Datum: the top right edge of a granite table; x outward, z up.

- A long steel cover, 2 mm thick and 1,564 mm long, hangs beside the table. A slot from x = 0 to 77 mm stays open along its top.
- The part keeps falling chips and fingers off the drive belt below that slot, and should stiffen the cover's free upper edge.
- Belt: from x = 58 to 68 mm. A clamp that travels with it reaches up to z = -72 mm.
- The bridge's yokes pass along the whole slot and reach out to x = 44 mm.
- The cover's inner wall stands at x = 98 mm at z = -50 and x = 101 mm at z = -68.
- At both ends a support arm fills the space above z = -45 mm.
- 200 a year, indoors.

The guard has to roof the belt without touching anything that moves, so I hang a shelf from the cover's wall. Its top is at z = -50 mm: 5 mm under the end arms, and 20 mm above the belt clamp after the sheet's 2 mm. It reaches in to x = 48 mm, which is 10 mm past the belt's edge and leaves 4 mm to the yokes.

The shelf stops chips and fingers that come straight down on the belt, but it doesn't keep every finger off. The yokes need the 48 mm between shelf and table, a hand fits in there, and its fingers can bend under the shelf to the belt, which runs 39 mm below. No fixed shelf can close that gap. A lip bent down at its inner edge can't either, because the arm that joins the clamp to the yoke passes there at the belt's height. So the guard meets the need for fingers only from straight above.

I ask the cover's designer for two warning signs, "crushing of hands" (ISO 7010 W024), each 50 mm wide. They go on the outside of the cover's upper wall, which is 76 mm high, 400 mm from each end. The manual must say that the drives are switched off before anyone reaches in. But a sign doesn't stop a finger, so the lead engineer has to choose before the machine is delivered: accept a belt within reach, with signs and manual, or add a light curtain that stops the bridge before a hand gets to the slot.

An 18 mm lip, bent down along the leaning wall, gives room for spot welds. The bend is about 80° and not 90°, because the wall leans. Shelf and lip together make an angle section along the cover, which is what stiffens its upper edge.

I use the cover's own material and thickness, 2 mm steel, so that the two weld evenly. The part is laser-cut, folded once at full length, and coated after welding. It ends flush with the cover.

The model, in CadQuery:

```python
"""Y belt guard. It roofs the belt under the open slot, and stiffens the cover."""

import math
import cadquery as cq

TABLE_L = 1540
Y_PLATE_T = 12
Y_COVER_T = 2
Y_COVER_LINE = [(-170, -248), (87, -248), (104, -75), (91, 0), (77, 0)]
Y_GUARD_AT = (48, -50)
Y_GUARD_LIP = 18

(X0, Z0), (X1, Z1) = Y_COVER_LINE[2:4]
LEAN = math.atan2(X0 - X1, Z1 - Z0)


def in_y_cover(z, gap=0):
    """x and z of a point on the inside of the Y cover's upper wall."""
    return X0 - (z - Z0) * math.tan(LEAN) - (Y_COVER_T + gap) / math.cos(LEAN), z


Y_GUARD_LINE = [in_y_cover(Y_GUARD_AT[1] - Y_GUARD_LIP), in_y_cover(Y_GUARD_AT[1]), Y_GUARD_AT]

foot, outer, tip = Y_GUARD_LINE
inner = in_y_cover(tip[1] - Y_COVER_T, Y_COVER_T)

# The lip's lower end is square to the sheet
section = [
    foot,
    outer,
    tip,
    (tip[0], tip[1] - Y_COVER_T),
    inner,
    (foot[0] - Y_COVER_T * math.cos(LEAN), foot[1] - Y_COVER_T * math.sin(LEAN)),
]

result = (
    cq.Workplane("XZ", origin=(0, -Y_PLATE_T, 0))
    .polyline(section)
    .close()
    .extrude(-(TABLE_L + 2 * Y_PLATE_T))
    # The bend, with an inside radius of one thickness
    .edges("|Y")
    .edges(cq.selectors.NearestToPointSelector((outer[0], TABLE_L / 2, outer[1])))
    .fillet(2 * Y_COVER_T)
    .edges("|Y")
    .edges(cq.selectors.NearestToPointSelector((inner[0], TABLE_L / 2, inner[1])))
    .fillet(Y_COVER_T)
)
```
